Rain and coolant must not enter a motor's cable wells under their connector lid. One flat seal does this, 20,000 a year.
- Datum: the power connector's centre; y points forward.
- It lies in a recess in the lid: 0.8 deep, 44 wide, y = −36.5 to 16, corners R4.2. A bare metal rim round the recess seats on the block.
- Power leads need a 24 mm opening at the datum.
- An 8 mm brake socket passes at (0, −27). Its 11 mm collar clamps the seal from below.
- M3 screws pass at (±13, ±13), (±20, −24) and (±20, −33.5).
- The block gives at least 3 mm of flat land between each screw and the wells. Two blind pockets in its top, 3.5 × 6.9 at (±18.5, −14.5) and long in y, leave 2 mm beside the screws at (±13, −13).
- Oil mist, 0 to 40 °C outside, IP65. It is fitted by hand.

A flat shape in sheet rubber needs only a steel-rule die. NBR stands the oil, and 1 mm sheet in a 0.8 mm recess is squeezed by 20% once the metal rim seats.

The outline follows the recess with 0.2 mm of play, so it drops in by hand.

The screws decide the rest. Holes of 3.4 mm at x = ±20 would leave a strip of 0.1 mm to the edge, which would tear in the die. Those at y = 13 would leave 1.1 mm. So the screws near an edge lie in open notches, and at the two rear corners the whole corner is cut away. The seal then runs on the inner side of these screws, on the block's 3 mm land, and the lid's rim closes the notches outside. Only the two screws at y = −13 have full holes.

The brake socket's hole is 8 mm, close round its thread, so the collar presses on rubber all round and the socket needs no seal of its own.

The part in FreeCAD (millimetres):

```python
"""Base gasket. 50 Shore A. It also seals the brake socket, whose collar clamps it under the lid."""

import math
import FreeCAD as App
import Part
from FreeCAD import Vector

CLEAR_M3 = 3.4
BODY_REAR = 100.5
BLOCK_W = 47
BLOCK_END = 156
BASE_SCREW_X = 20
BASE_SCREW_Z = (142, 151.5)
POWER_Z = 118
POWER_PITCH = 26
POWER_WELL_D = 24
SOCKET_Z = 145
BRAKE_SOCKET_D = 8
GASKET_T = 1
BASE_RIM = 1.5
RECESS_CORNER = 4.2
GASKET_PLAY = 0.2
BLOCK_L, BLOCK_Y, SOCKET_Y = BLOCK_END - BODY_REAR, POWER_Z - (BODY_REAR + BLOCK_END) / 2, POWER_Z - SOCKET_Z
BASE_SCREWS = [(side * BASE_SCREW_X, POWER_Z - z) for z in BASE_SCREW_Z for side in (1, -1)]
RECESS_W, RECESS_L = BLOCK_W - 2 * BASE_RIM, BLOCK_L - 2 * BASE_RIM
CUT_Z, CUT_H = -1, GASKET_T + 2


def square(pitch):
    h = pitch / 2
    return [(h, h), (-h, h), (-h, -h), (h, -h)]


def rounded_box(x, y, z, width, length, height, radius):
    box = Part.makeBox(width, length, height, Vector(x - width / 2, y - length / 2, z))
    upright = [e for e in box.Edges if e.BoundBox.ZLength > height / 2]
    return box.makeFillet(radius, upright)


def base_recess(z, height, inset=0):
    return rounded_box(0, BLOCK_Y, z, RECESS_W - 2 * inset, RECESS_L - 2 * inset, height, RECESS_CORNER - inset)


def hole(x, y, diameter):
    return Part.makeCylinder(diameter / 2, CUT_H, Vector(x, y, CUT_Z))


def slot(x, y, pitch, width, angle=0):
    h, r = pitch / 2, width / 2
    wire = Part.Wire([
        Part.LineSegment(Vector(-h, -r, 0), Vector(h, -r, 0)).toShape(),
        Part.Arc(Vector(h, -r, 0), Vector(h + r, 0, 0), Vector(h, r, 0)).toShape(),
        Part.LineSegment(Vector(h, r, 0), Vector(-h, r, 0)).toShape(),
        Part.Arc(Vector(-h, r, 0), Vector(-h - r, 0, 0), Vector(-h, -r, 0)).toShape(),
    ])
    solid = Part.Face(wire).extrude(Vector(0, 0, CUT_H))
    solid.Placement = App.Placement(Vector(x, y, CUT_Z), App.Rotation(Vector(0, 0, 1), angle))
    return solid


gasket = base_recess(0, GASKET_T, GASKET_PLAY)
cuts = [hole(0, 0, POWER_WELL_D), hole(0, SOCKET_Y, BRAKE_SOCKET_D)]
cuts += [hole(x, y, CLEAR_M3) for x, y in square(POWER_PITCH)[2:]]
# The screws near the edge lie in notches, which the lid's rim closes
cuts += [slot(x, y + 3, 6, CLEAR_M3, 90) for x, y in square(POWER_PITCH)[:2]]
cuts += [slot(x + math.copysign(3, x), y, 6, CLEAR_M3) for x, y in BASE_SCREWS[:2]]
cuts += [
    rounded_box(x + math.copysign(3, x), y - 3, CUT_Z, 6 + CLEAR_M3, 6 + CLEAR_M3, CUT_H, CLEAR_M3 / 2)
    for x, y in BASE_SCREWS[2:]
]
for tool in cuts:
    gasket = gasket.cut(tool)

result = gasket.removeSplitter()
Part.show(result)
```
